The front of a therapy table needs a smooth edge for the patient to lean on. Taking the middle of the top as zero, its outer face runs forward along x = ±390 mm from y = -240 to -310, round two lobes of 88 mm radius, and back through a hollow of 530 mm radius. A 12 mm board, its edge 3 mm inside that line, backs it just under the top strip, whose underside is 3 mm down. The bottom sheet backs it 100 mm down. Side walls take M4 screws at y = -280, 36 and 80 mm down. Patients lean on it with up to 200 N, and it is wiped daily; 100 a year.

The edge bends one way round the lobes and the other way through the hollow, with no seam where the belly rests. ABS sheet does this in one piece: it softens at modest heat, is pressed over a wooden form and keeps its shape. At 100 a year a wooden form is enough, where a mould would not pay.

The strip is 3 mm thick, which fills the space outside the board, and 97 mm high, from the top strip's underside to the level of the bottom sheet. Board and sheet back it near both edges, so it needs no ribs. One height all along means that the flat blank, about 1,040 mm long, is a plain rectangle, sawn from sheet. Two 4.5 mm holes at each end take the screws into the side walls. The black colour goes right through, so scratches show little.

The part in build123d (millimetres):

```python
"""Skirt."""

import math
from build123d import *

CLEAR = {3: 3.4, 4: 4.5, 5: 5.5, 6: 6.6, 8: 9, 10: 11}
DECK_W, DECK_H = 780, 100
FIELD_V = 240
LOBE_V, LOBE_R, BELLY_R, BELLY_ANGLE = -310, 88, 530, 28
STRIP_T = 3
SKIRT_T = 3
SKIRT_SCREW_V, SKIRT_SCREW_W = 280, (-36, -80)
UP = (0, 0, 1)
UNDER = (Align.CENTER, Align.CENTER, Align.MAX)


def facing(point, way, up=None):
    """A place on a face that looks along way; its y points up, if that is given."""
    return Location(Plane(origin=point, x_dir=Vector(up).cross(Vector(way)) if up else None, z_dir=way))


def bore(d, depth):
    Cylinder(d / 2, depth, align=UNDER, mode=Mode.SUBTRACT)


def sheet_section(start, heading, steps, t):
    """The section of bent sheet, t thick to the left of its course. A step is a flat's length, or (angle to the left, inside radius)."""
    here, way = Vector(start), Vector(1, 0).rotate(Axis.Z, heading)
    with BuildSketch() as section:
        with BuildLine():
            Line(here, here + way.rotate(Axis.Z, 90) * t)
            for step in steps:
                left = way.rotate(Axis.Z, 90)
                if isinstance(step, tuple):
                    angle, r = step
                    centre = here + left * (r + t if angle > 0 else -r)
                    for face in (here, here + left * t):
                        ThreePointArc(*[centre + (face - centre).rotate(Axis.Z, angle * k / 2) for k in range(3)])
                    here, way = centre + (here - centre).rotate(Axis.Z, angle), way.rotate(Axis.Z, angle)
                else:
                    for face in (here, here + left * t):
                        Line(face, face + way * step)
                    here += way * step
            Line(here, here + way.rotate(Axis.Z, 90) * t)
        make_face()
    return section.sketch


def flank_length():
    slope = math.radians(BELLY_ANGLE)
    return (DECK_W / 2 - LOBE_R - (LOBE_R + BELLY_R) * math.sin(slope)) / math.cos(slope)


side, lobe, flat = -LOBE_V - FIELD_V, (90 + BELLY_ANGLE, LOBE_R - SKIRT_T), flank_length()
steps = [side, lobe, flat, (-2 * BELLY_ANGLE, BELLY_R), flat, lobe, side]
with BuildPart() as skirt:
    extrude(Plane.XY.offset(-DECK_H) * sheet_section((-DECK_W / 2, -FIELD_V), -90, steps, SKIRT_T), amount=DECK_H - STRIP_T, dir=UP)
    with Locations(*[facing((s * DECK_W / 2, -SKIRT_SCREW_V, w), (s, 0, 0)) for s in (-1, 1) for w in SKIRT_SCREW_W]):
        bore(CLEAR[4], SKIRT_T)

result = skirt.part
```
